A driving simulator's cabin needs a cover for its upper right rear, from the door to the tail, that technicians can take off sideways. Origin is the floor under the machine's middle, x to the tail, y to the right, z up. The roof and tail line at y = 0 passes x/z 550/2372, 900/2278, 1345/1800 and 1512/1474; the side is widest, y = 850, at x 370, z 1280. Seals border it: in front along 160/1056, 85/2134 and 268/2387, below along z = 1056 to x = 616, then curving up to a 30° slope. A styling groove, 5 mm wide, comes up the panel below at x 405 and must carry on, leaning forward by 4°, to the roof's edge. Bolted flanges get bonded inside. It bears its own weight and a leaning hand, at 10 to 35 °C, and must meet UL 94 V-0. Six a year.

Taking the cover off sideways and forming it ask for the same thing: no part of it may hook back toward the middle. The surface leans about 1.7° or more where it meets y = 0, and that serves as draft on the plug and as clearance in service.

I form it from 12 mm flame-retardant ABS over a milled plug. Drawn to about twice its area, the sheet leaves 6 mm on average, or 7.1 kg/m², so two people lift the panel off easily. At six a year a plug is the only tooling worth buying.

One piece runs from door to tail, so there is no further seam to line up. The router trims the edges to the seals. The styling line is a groove 1.5 mm deep, which leaves 4.5 mm of wall; it runs out where the flat side turns into the roof. There are no screw holes in the skin, because the inner flanges hold it.

CAD program (build123d, mm):

```python
"""Rear shell right."""

import math
from functools import cache
from build123d import *
from build123d.topology import SkipClean

Z = Vector(0, 0, 1)
HALF_WIDTH = 850
WIDEST_X, WIDEST_Z, SIDE_RISE_R, SIDE_PLAN_R = 370, 1280, 4500, 16000
WALL = 6
CREASE_BLEND, CREASE_RUN_OUT, CROWN_STEPS, CREASE_STEPS = 42, 1, 16, 7  # crown and crease are laid in narrow strakes
OUTLINE = [
    (600, 704, 600, 905), (250, 704, 250, 910), (-100, 712, -100, 918), (-400, 724, -390, 928),
    (-570, 648, -562, 882), (-740, 548, -735, 765), (-950, 512, -912, 698), (-1175, 560, -1087, 722),
    (-1335, 685, -1205, 832), (-1435, 865, -1238, 963), (-1465, 1080, -1228, 1085), (-1445, 1250, -1200, 1207),
    (-1365, 1410, -1128, 1348), (-1275, 1525, -1063, 1459), (-1185, 1635, -1015, 1590), (-1105, 1830, -948, 1731),
    (-1005, 2015, -872, 1862), (-865, 2135, -755, 1962), (-600, 2232, -532, 2032), (-250, 2325, -230, 2098),
    (150, 2382, 130, 2163), (550, 2372, 490, 2188), (900, 2278, 768, 2095), (1165, 2065, 996, 1903),
    (1345, 1800, 1140, 1690), (1485, 1540, 1214, 1500), (1562, 1260, 1238, 1300), (1528, 985, 1210, 1102),
    (1400, 810, 1130, 967), (1200, 720, 1006, 912), (920, 704, 838, 904),
]
BELT_Z, BELT_KNEE_X, BELT_RISE, BELT_R, BELT_W = 1050, 790, 30, 650, 12  # the black joint between tub and upper body
HOOP_X, LEAN_ANGLE = 405, 4  # both seams lean forward; LEAN is their frame, with the faint seam at x = 0
LEAN = Pos(HOOP_X, 0, BELT_Z) * Rot(0, -LEAN_ANGLE, 0)
SEAM_X = -248
SEAM_KNEE = 1105
SEAM_SWEEP = 40
SEAM_W = 8
MIDDLE_GAP = 0.1
FAINT_SEAM, FAINT_ZS = (5, 1.5), (-160, 1160)  # a groove of this width and depth down the flat side of shell and tub; it runs out at both creases


def side_y(x, z, depth=0.0):
    """Half the cabin's width on its side panel, depth under the skin."""
    ring = SIDE_PLAN_R - SIDE_RISE_R + math.sqrt((SIDE_RISE_R - depth) ** 2 - (z - WIDEST_Z) ** 2)
    return math.sqrt(ring**2 - (x - WIDEST_X) ** 2) - SIDE_PLAN_R + HALF_WIDTH


def point(place, x=0.0, y=0.0, z=0.0):
    return (place * Pos(x, y, z)).position


def profile(x0, z0, x1, z1):
    """Points across the skin at one station: over the crown, then round the crease until it runs out through the side."""
    def crown(share):
        k = 0.12 * share + 0.35 * share**2 + 0.53 * share**4  # the first term is draft at the middle seam
        return Vector(x0 + (x1 - x0) * k, -share * side_y(x1, z1), z0 + (z1 - z0) * k)

    corner, last = crown(1), 1 - CREASE_BLEND / (crown(1) - crown(0.99)).length / 100
    end = corner + Vector(x1 - x0, 0, z1 - z0).normalized() * CREASE_BLEND
    blend = Edge.make_bezier(crown(last), corner, (end.X, -side_y(end.X, end.Z) - CREASE_RUN_OUT, end.Z))
    return [crown(last * (k - 0.5) / (CROWN_STEPS - 0.5)) for k in range(CROWN_STEPS)] + blend.positions([k / CREASE_STEPS for k in range(CREASE_STEPS + 1)])


def loop_through(points):
    return Edge.make_spline(list(points), periodic=True, parameters=list(range(len(points) + 1)))


def band(depth):
    """Roof, nose, belly and tail from the middle to the left side, depth under the skin."""
    rings = list(zip(*(profile(*station) for station in OUTLINE)))
    across = [Edge.make_spline(list(points)) for points in zip(*rings)]
    wires = []
    for ring in rings:
        loop = loop_through(ring)
        wires.append(Wire([loop_through([p + loop.tangent_at(p).cross(curve.tangent_at(p)).normalized() * depth for p, curve in zip(ring, across)])]))
    return Shell.make_loft(wires, ruled=True)


@cache
def body(depth):
    """The left half of the cabin as a solid, depth under the skin; it runs a little past the middle."""
    plan_axis = Axis((WIDEST_X, SIDE_PLAN_R - HALF_WIDTH, 0), Z)
    with BuildPart() as slab:
        with BuildSketch(Plane.YZ.offset(WIDEST_X), mode=Mode.PRIVATE) as section:
            with BuildLine():
                side = Spline(*[(-side_y(WIDEST_X, z, depth), z) for z in range(350, 2551, 275)])
                Polyline(side @ 1, (50, (side @ 1).Y), (50, (side @ 0).Y), side @ 0)
            make_face()
        revolve(section.sketch.rotate(plan_axis, -8), plan_axis, 16)
        split(bisect_by=Plane.XZ.offset(-10))
    with BuildPart() as half:
        add(min(slab.solid().split(band(depth), keep=Keep.ALL), key=lambda s: s.volume))
    return half.part


@cache
def shell(outer, inner):
    """The layer between two depths under the skin's face."""
    with BuildPart() as skin:
        add(body(outer))
        add(body(inner), mode=Mode.SUBTRACT)
    return skin.part


def belt_line(rise):
    """The joint between tub and upper body in the side view, moved up by rise: nose, both ends of the knee, tail."""
    a = math.radians(BELT_RISE)
    centre = Vector(BELT_KNEE_X - BELT_R * math.tan(a / 2), BELT_Z + BELT_R)
    end = centre + Vector(math.sin(a), -math.cos(a)) * (BELT_R - rise)
    return [Vector(-1700, BELT_Z + rise), Vector(centre.X, BELT_Z + rise), end, end + Vector(math.cos(a), math.sin(a)) * 900]


def seam_line(shift):
    """The door's seam in the side view, moved back by shift: foot, knee, top."""
    a = math.radians(SEAM_SWEEP)
    x, z = SEAM_X + shift, SEAM_KNEE - shift * math.tan(a / 2)
    return [Vector(p.X, p.Z) for p in (point(LEAN, x, 0, -200), point(LEAN, x, 0, z), point(LEAN, x + 450 * math.sin(a), 0, z + 450 * math.cos(a)))]


def by_belt(rise, side):
    """All that lies above (1) or below (-1) the belt line."""
    nose, start, end, tail = belt_line(rise)
    with BuildSketch() as zone:
        with BuildLine():
            RadiusArc(end, start, BELT_R - rise)
            Polyline(start, nose, (nose.X, BELT_Z + side * 1500), (tail.X, BELT_Z + side * 1500), tail, end)
        make_face()
    return zone.sketch


def by_seam(line, side):
    """All that lies behind (1) or ahead of (-1) a seam."""
    with BuildSketch() as zone:
        with BuildLine():
            Polyline(*line, (side * 1800, line[-1].Y), (side * 1800, line[0].Y), close=True)
        make_face()
    return zone.sketch


def panel(first, *others, gap=MIDDLE_GAP, reach=HALF_WIDTH + 50, layer=(0, WALL)):
    """The part of the left skin that lies in all the given zones of the side view."""
    with BuildPart() as piece:
        with BuildSketch(Plane.XZ.offset(gap)):
            add(first)
            for zone in others:
                add(zone, mode=Mode.INTERSECT)
        extrude(amount=reach)
        add(shell(*layer), mode=Mode.INTERSECT)
    return piece.part


def faint_floor(wall):
    """The floor of the groove in a left panel with that wall, from below to above."""
    spots = [point(LEAN, 0, 0, z) for z in (FAINT_ZS[0], sum(FAINT_ZS) / 2, FAINT_ZS[1])]
    return Edge.make_three_point_arc(*[(p.X, -side_y(p.X, p.Z, WALL - wall + FAINT_SEAM[1]), p.Z) for p in spots])


def faint_seam(wall):
    """The groove's section along its middle."""
    plane = Plane(LEAN * Plane.YZ.location)
    low, middle, high = (plane.to_local_coords(faint_floor(wall) @ k) for k in (0, 0.5, 1))
    with BuildSketch(plane) as section:
        with BuildLine():
            ThreePointArc(low, middle, high)
            Polyline(high, (-HALF_WIDTH - WALL, high.Y), (-HALF_WIDTH - WALL, low.Y), low)
        make_face()
    return section.sketch


@cache
def make_rear_shell_left():
    with BuildPart() as skin:
        add(panel(by_belt(BELT_W / 2, 1), by_seam(seam_line(SEAM_W / 2), 1)))
        with SkipClean():
            extrude(faint_seam(WALL), FAINT_SEAM[0] / 2, both=True, mode=Mode.SUBTRACT, clean=False)
    return skin.part


piece = make_rear_shell_left()
mode = Mode.REPLACE

with BuildPart() as twin:
    add(piece)
    mirror(about=Plane.XZ, mode=mode)

result = twin.part
```
